- Upright of a small instrument lift on a robot. Datum: base plate's top and column's middle; y across, z up. The column is 378 high.
- On its inner face: a guide rail, M4 at y 24, z 53 to 353 in steps of 60; limit switches, M3 at y −28.5 and −21.5, z 73 and 341; cable clips, M3 at y −40.5, z 130 and 280.
- Bearing blocks behind it: M5 at y −30 and 42, z 24, and at y −37 and −13, z 368.
- Base plate below: M6 at y 0 and ±40.
- A cover, 103 mm wide inside, grips both edges with M3 at z 60, 200 and 350.
- A sleeve slides past, 2 mm in front of the outer face.
- Braking and the hung load bend it fore and aft by up to 15 N m at z 150.
- Outdoors; 60 a year.

The rail needs a flat, stiff back, and screws enter this piece from the front, the back, the edges and the foot. A plate of 6061, 103 × 378 × 10 mm, milled from both sides, gives all of that. Its 10 mm leave metal round the M6 threads in the foot and the M3 threads in the edges.

The sleeve passes 2 mm in front, so the M5 screws for the bearing blocks are countersunk flush.

A pocket of 175 × 44 mm, 7 mm deep, takes out about 145 g where nothing is fastened. It ends 5 mm or more short of the 15 mm rail. At its lower end, z 150, the section left has a modulus of about 1.1 cm³, so 15 N m gives some 13 MPa, far below the alloy's strength.

The edge holes are tapped in a jig, which spares two set-ups on the mill.

CAD program (OpenSCAD, mm):

```openscad
// Spine.

$fn = 96;

PITCH = [[2, 0.4], [3, 0.5], [4, 0.7], [5, 0.8], [6, 1], [8, 1.25], [10, 1.5]];
CLEAR = [[2, 2.4], [3, 3.4], [4, 4.5], [5, 5.5], [6, 6.6], [8, 9]];
SINK = 2.24;  // ISO 10642 head, in thread diameters
CLIP_W = 8;
CLIP_WALL = 1.5;
LIMIT_HOLES = [[-8, -3.5], [-8, 3.5]];
LIMIT_SPOT = 6;
COLUMN = [92, 108, 378];
COLUMN_T = 2.5;
SPINE_T = 10;
STROKE = 250;
COLUMN_SCREWS_Z = [60, 200, 350];
FOOT_BLOCK = [-27, 34];
SPINE_SCREWS_Y = [-40, 0, 40];
SPINE_POCKET = [175, 44, 7, 7];  // length, width, corner radius, depth
SPINE_POCKET_AT = [-11, 238];
SCREW_Y = -25;
SCREW_SHOULDER = 30;
SCREW_THREAD = 335;
NUT_Z = 55;
RAIL_Y = 24;
RAIL_Z = 38;
RAIL_PITCH = 60;
NUT_BLOCK = [48, 44, 14];
TOP_BLOCK = [20, 10];
NUT_FLANGE = 10;
LIMIT_LEAD_Y = -47;
SPINE_CLIPS_Z = [130, 280];
LIFT_TRIP = 4;
SIDES = [-1, 1];
eps = 0.01;

// How far the middle of a clipped cable lies beside the clip's screw.
function clip_reach(d) = d / 2 + CLIP_WALL + CLIP_W / 2;

SPINE_X = [COLUMN[0] / 2 - SPINE_T, COLUMN[0] / 2];
SPINE_MID = (SPINE_X[0] + SPINE_X[1]) / 2;
SPINE_HALF = COLUMN[1] / 2 - COLUMN_T;
NUT_BLOCK_TOP = NUT_Z + NUT_FLANGE + NUT_BLOCK[1];
SCREW_TOP = SCREW_SHOULDER + SCREW_THREAD;
TOP_BLOCK_MID = SCREW_TOP - 2 + TOP_BLOCK[1] / 2;

// The cutters below go down from z = 0.
module drill(d, depth) {
    translate([0, 0, -depth])
        cylinder(d = d, h = depth + eps);
}

// A blind thread; its core hole runs two and a half pitches deeper.
module tap(size, depth) {
    pitch = lookup(size, PITCH);
    drill(size, depth);
    drill(size - pitch, depth + 2.5 * pitch);
}

module countersink(size, depth) {
    sink = SINK * size / 2;
    drill(lookup(size, CLEAR), depth);
    translate([0, 0, -sink])
        cylinder(r1 = 0, r2 = sink + eps, h = sink + eps);
}

module cut_out(width, height, radius, depth) {
    translate([0, 0, -depth])
        linear_extrude(depth + eps)
            offset(r = radius)
                square([width - 2 * radius, height - 2 * radius], center = true);
}

// Places on the spine's two broad faces, with z pointing out of the face.
module on_front(y, z) {
    translate([SPINE_X[0], y, z]) rotate([0, -90, 0]) children();
}

module on_back(y, z) {
    translate([SPINE_X[1], y, z]) rotate([0, 90, 0]) children();
}

module spine() {
    difference() {
        translate([SPINE_X[0], -SPINE_HALF, 0])
            cube([SPINE_T, 2 * SPINE_HALF, COLUMN[2]]);

        // Rail bolts
        for (k = [0:5])
            on_front(RAIL_Y, RAIL_Z + 15 + k * RAIL_PITCH)
                drill(4, SPINE_T + eps);

        // Lift limits: each trips 4 mm before the lift's end of travel
        for (s = SIDES) {
            z = s < 0 ? NUT_Z : NUT_BLOCK_TOP + STROKE;
            on_front(SCREW_Y, z - s * (LIFT_TRIP + LIMIT_SPOT))
                for (p = LIMIT_HOLES)
                    translate([s * p[0], p[1], 0])
                        drill(3, SPINE_T + eps);
        }

        // Brace screws
        for (y = [-30, 42])
            on_back(y, FOOT_BLOCK[1] - 10)
                countersink(5, SPINE_T + eps);

        // Top block screws
        for (y = [-12, 12])
            on_back(SCREW_Y + y, TOP_BLOCK_MID)
                countersink(5, SPINE_T + eps);

        // Foot taps
        for (y = SPINE_SCREWS_Y)
            translate([SPINE_MID, y, 0])
                rotate([180, 0, 0])
                    tap(6, 13);

        // Column taps
        for (s = SIDES, z = COLUMN_SCREWS_Z)
            translate([SPINE_MID, s * SPINE_HALF, z])
                rotate([-90 * s, 0, 0])
                    tap(3, 9);

        // Cable clips
        for (z = SPINE_CLIPS_Z)
            on_front(LIMIT_LEAD_Y + clip_reach(2), z)
                tap(3, 5.5);

        // Pocket
        on_front(SPINE_POCKET_AT[0], SPINE_POCKET_AT[1])
            cut_out(SPINE_POCKET[0], SPINE_POCKET[1], SPINE_POCKET[2], SPINE_POCKET[3]);
    }
}

spine();
```
